The bracket holds the ball joint of a robot infant's hip behind the pelvis plate, and leads one tendon past it.

Datum: ball centre, x toward the plate, z out of the socket. The plate's face is at x = 34. It has two 4.5 mm holes at y = ±9 and a hole for a 4 mm dowel at y = 0, all at z = −10. The ball joint's brass seat is 20 mm in diameter and 12 mm long, with its front at z = +3. A 4 mm key must reach the ball from behind.

A rope passes at x = −22, y = 0, parallel to z. Two flared eyelets guide it, one from each side, with 8 mm shanks 3.9 mm long and 17 mm flanges.

Three tendons of 400 N each load the ball. Taken all toward the plate, they make 1.2 kN. Two of them, the abductor's and the one that passes here, also pull sideways along y: allow 0.8 kN at the ball. Four pieces a year, one pattern for left and right.

Two eyelet shanks back to back take 7.8 mm, so the body is an 8 mm plate. It lies from z = −14 to −6, centred on the holes in the pelvis plate. That puts the ball 10 mm off its middle: 1.2 kN then bends the foot with 12 N m. On a foot 26 mm wide, less its holes, this gives about 53 MPa with the direct load, which 6061 carries easily. The two M4 screws see about 900 N each. The sideways 0.8 kN has a lever of 34 mm and bends the foot across its width with 27 N m. That gives under 40 MPa, but about 1.2 kN on the screw farther from the edge on which the foot tips, which an M4 carries. The dowel fixes the position. The same 0.8 kN acts 10 mm off the foot's middle, and so twists the foot round the dowel with 8 N m. Tightened to 2 N m, the screws clamp with about 2.5 kN each, and at 9 mm from the dowel they hold 9 N m with friction of 0.2. That is a thin margin: if they slip, the foot turns by about 1.6° until they meet the sides of their holes.

It is milled from plate. A 26 mm boss rises to the seat's front and leaves 3 mm of wall round it. The bore is 19.94 mm for a press fit. The 10 mm hole behind it passes the key, and a drift if the joint must come out.

A lobe of 8 mm radius carries the eyelets. Their flanges clear the boss by 0.5 mm. The outline is symmetrical, so it serves both hips.

The part in OpenSCAD (millimetres):

```openscad
// Hip bracket.

$fn = 96;
eps = 0.01;

CORE_4 = 3.3;
LEAD_IN = 0.3;
DOWEL_D = 4;
DOWEL_L = 12;
DOWEL_GRIP = 0.03;
EYELET_D = 8;
SOCKET_D = 20;
SOCKET_L = 12;
SOCKET_LIP = 3;
SOCKET_SEAT = SOCKET_D - 0.06;
HIP_AT = [-38, 40, -26];
BRACKET_T = 8;
BRACKET_BACK = 14;
HIP_BOSS_D = 26;
HIP_LOBE_R = 8;
HIP_SCREW = 9;
HIP_GUIDE_R = 22;
PLATE_T = 4;

BRACKET_FACE = BRACKET_T - BRACKET_BACK;
BRACKET_MIDDLE = BRACKET_T / 2 - BRACKET_BACK;
HIP_REACH = -HIP_AT[0] - PLATE_T;

// A drilled hole up from the origin, depth deep at its full diameter.
module hole(d, depth) {
    translate([0, 0, -eps]) cylinder(d = d, h = depth + eps);
    translate([0, 0, depth - eps]) cylinder(d1 = d, d2 = 0, h = 0.3 * d + eps);
}

module tapped(size, core, thread) {
    hole(core, thread + size * 0.6);
    translate([0, 0, -eps]) cylinder(d = size, h = thread + eps);
}

// The chamfer of a hole that opens upwards at the origin.
module lead_in(d) {
    translate([0, 0, -LEAD_IN])
        cylinder(d1 = d, d2 = d + 2 * (LEAD_IN + eps), h = LEAD_IN + eps);
}

// Through a bracket, for an eyelet, with a lead-in on the face and on the back.
module eyelet_seat() {
    translate([0, 0, -BRACKET_BACK - eps]) cylinder(d = EYELET_D, h = BRACKET_T + 2 * eps);
    translate([0, 0, BRACKET_FACE]) lead_in(EYELET_D);
    translate([0, 0, -BRACKET_BACK]) mirror([0, 0, 1]) lead_in(EYELET_D);
}

module bracket_foot_holes(reach, screw) {
    translate([reach, 0, BRACKET_MIDDLE]) rotate([0, -90, 0]) {
        hole(DOWEL_D - DOWEL_GRIP, DOWEL_L - PLATE_T + 2);
        for (k = [-1, 1])
            translate([0, k * screw, 0]) tapped(4, CORE_4, 9);
    }
}

// As wide as its boss, with a lobe behind the ball for an eyelet.
module hip_bracket_plate() {
    translate([0, 0, -BRACKET_BACK]) hull() {
        cylinder(d = HIP_BOSS_D, h = BRACKET_T);
        translate([-HIP_GUIDE_R, 0, 0]) cylinder(r = HIP_LOBE_R, h = BRACKET_T);
        translate([0, -HIP_BOSS_D / 2, 0]) cube([HIP_REACH, HIP_BOSS_D, BRACKET_T]);
    }
}

module boss() {
    translate([0, 0, -BRACKET_BACK])
        cylinder(d = HIP_BOSS_D, h = BRACKET_BACK + SOCKET_LIP - LEAD_IN);
    translate([0, 0, SOCKET_LIP - LEAD_IN])
        cylinder(d1 = HIP_BOSS_D, d2 = HIP_BOSS_D - 2 * LEAD_IN, h = LEAD_IN);
}

module socket() {
    translate([0, 0, SOCKET_LIP - SOCKET_L]) cylinder(d = SOCKET_SEAT, h = SOCKET_L + eps);
    translate([0, 0, SOCKET_LIP]) lead_in(SOCKET_SEAT);
}

// a key reaches the ball's hexagon socket here too
module push_out_hole() {
    translate([0, 0, -BRACKET_BACK - 1]) cylinder(d = 10, h = SOCKET_LIP + BRACKET_BACK + 1);
}

difference() {
    union() {
        hip_bracket_plate();
        boss();
    }
    socket();
    push_out_hole();
    translate([-HIP_GUIDE_R, 0, 0]) eyelet_seat();  // leads the extensor's tendon behind the ball
    bracket_foot_holes(HIP_REACH, HIP_SCREW);
}
```
